A rubber roller nips the tape against a cassette deck's capstan. Design the arm that carries it. Positions are from the arm's pivot, across towards the capstan and up; depths from the deck's face (mm).
- Pivot: a 4 mm post on the sliding head carrier, free from depth 4.9 to 21.
- Roller: 13 diameter, 7 wide, at depths 6.5 to 13.5, on a 2 mm pin at (13, 1.8), which the capstan presses down to 0.6 while it nips. It must stay parallel to the capstan within 0.05 over its width.
- Spring: 4.2 outside, 3.2 inside, at depth 20; it pushes down with 6.2 N on a seat at (-8, 0.7). With the carrier down, the underside of that seat rests on a stop of the carrier, 2.8 below the pivot, from -10 to -6 across and at depths 18 to 21. The roller must press with 3 to 4.5 N.
- Pause: a wing comes in from the front, between 10.5 and 15.6 across. With the carrier up, its underside slopes from 11.3 below the pivot at its rear end to 13.5 below. With the key out, that slope runs from depth 18 forward to 12.4; the latched key holds it 4 further back. It must push the roller off.
- With the carrier up, the cassette's edge is 4 above the pivot at depths 4 to 16; only the roller may enter.
- 100,000 a year.

Parallelism decides the shape. With 0.1 mm of play on the post, a sleeve only 4 mm long could tilt 1.4 degrees. I run the sleeve the full 15.9 mm, from depth 5 to 20.9, and the tilt falls to 0.1/15.9, which is 0.044 mm over the roller. The bore is reamed to 4.1 mm, since a moulded one would taper.

The spring's lever is 8 mm and the roller's 13, so 6.2 N gives 3.8 N at the tape.

A fork 5.4 mm high holds the roller's pin, pressed into the rear cheek. Fork and 7 mm sleeve both stay under the cassette's edge. The spring's heel sits behind depth 16.8, clear of the cassette, with a tongue that centres the coil. A limb passes behind the roller down to a toe, whose bevelled top lets the pause wing ride on.

I mould it in acetal, which runs dry on the steel post. Two halves and one slide, for the fork's gap, are enough.

The part in CadQuery (millimetres):

```python
"""Pinch arm. A fork on a long sleeve, with a heel for the spring and a toe for the pause key. The sleeve is reamed, and keeps the roller parallel to the capstan.

X runs across from the cassette's middle, Y up from the table and Z back from the deck's face. The pivot is at (-37, 37), with the carrier down."""

from math import atan2, degrees, hypot, radians, tan
import cadquery as cq

RIB_DRAFT = 0.6
PLAY = 0.1  # running play
TIGHT = 0.05  # interference of a shaft in plastic, before its knurl
TOP = 118
HUB_Z = 81
CAPSTAN = (-24, HUB_Z - 31)
SHOULDER_D = 4
TONGUE_W = 1.8
TONGUE_L = 2.2
ROLLER = (CAPSTAN[0], 38.8)
ROLLER_X = (6.5, 13.5)
PINCH_PIVOT, PINCH_X, HEEL_FRONT, PINCH_HEEL, PINCH_SPRING = (-37, 37), (5, 20.9), 16.8, -45, (37.7, 50.7)  # 6.2 N x 8 / 13 = 3.8 N
TOE = (-23, 25.8)
SHAFT_D = 2

FORK_GAP = [(PINCH_PIVOT[0] + out, ROLLER_X[side > 0] + side * (PLAY + out * tan(radians(RIB_DRAFT)))) for out, side in ((0, -1), (50, -1), (50, 1), (0, 1))]

(front, rear), seat, x, (toe, z), far = PINCH_X, PINCH_SPRING[0], PINCH_HEEL, TOE, ROLLER_X[1] + PLAY

dx, dy = ROLLER[0] - PINCH_PIVOT[0], ROLLER[1] - PINCH_PIVOT[1]
fork = (
    cq.Workplane("XY", origin=(0, 0, HEEL_FRONT))
    .center((ROLLER[0] + PINCH_PIVOT[0]) / 2, (ROLLER[1] + PINCH_PIVOT[1]) / 2)
    .slot2D(hypot(dx, dy) + 5.4, 5.4, degrees(atan2(dy, dx)))
    .extrude(front - HEEL_FRONT, taper=RIB_DRAFT)
)
limb = (
    cq.Workplane("XY", origin=(0, 0, HEEL_FRONT))
    .polyline([(-24, 40.5), (-19, 39), (-14.8, 33), (-14.8, z - 3), (toe, z - 2), (toe, z), (-18.3, z), (-18.3, 32.5), (-24, 36.5)])
    .close()
    .extrude(far - HEEL_FRONT, taper=RIB_DRAFT)
)
# the wing bears on the toe's rear edge
wing = (
    cq.Workplane("ZY", origin=(-18.3, 0, 0))
    .polyline([(far, z - 1.1), (HEEL_FRONT - 0.4, z), (far, z)])
    .close()
    .extrude(1 - toe - 18.3)
)
gap = cq.Workplane("XZ").polyline(FORK_GAP).close().extrude(-TOP)

pivot = cq.Workplane("XY", origin=(*PINCH_PIVOT, HEEL_FRONT))
sleeve_front = pivot.circle(7 / 2).extrude(front - HEEL_FRONT, taper=RIB_DRAFT)
sleeve_rear = pivot.circle(7 / 2).extrude(rear - HEEL_FRONT, taper=RIB_DRAFT)

heel = (
    cq.Workplane("XY", origin=((x - 2.5 + PINCH_PIVOT[0]) / 2, seat - 3.5 / 2, HEEL_FRONT))
    .rect(PINCH_PIVOT[0] - x + 2.5, 3.5)
    .extrude(rear - HEEL_FRONT, taper=RIB_DRAFT)
)
tongue = cq.Workplane("XY", origin=(x - TONGUE_W / 2, seat - 1, rear - 1.8)).box(TONGUE_W, TONGUE_L + 1, 1.8, centered=False)

shaft_seat = cq.Workplane("XY", origin=(*ROLLER, far)).circle((SHAFT_D - TIGHT) / 2).extrude(rear - far)
shaft_hole = cq.Workplane("XY", origin=(*ROLLER, 0)).circle(SHAFT_D / 2).extrude(far)
bore = cq.Workplane("XY", origin=(*PINCH_PIVOT, front)).circle((SHOULDER_D + PLAY) / 2).extrude(rear - front)

arm = (
    fork.union(limb)
    .cut(wing)
    .cut(gap)
    .union(sleeve_front)
    .union(sleeve_rear)
    .union(heel)
    .union(tongue)
    .cut(shaft_seat)
    .cut(shaft_hole)
    .cut(bore)
)

result = arm
```
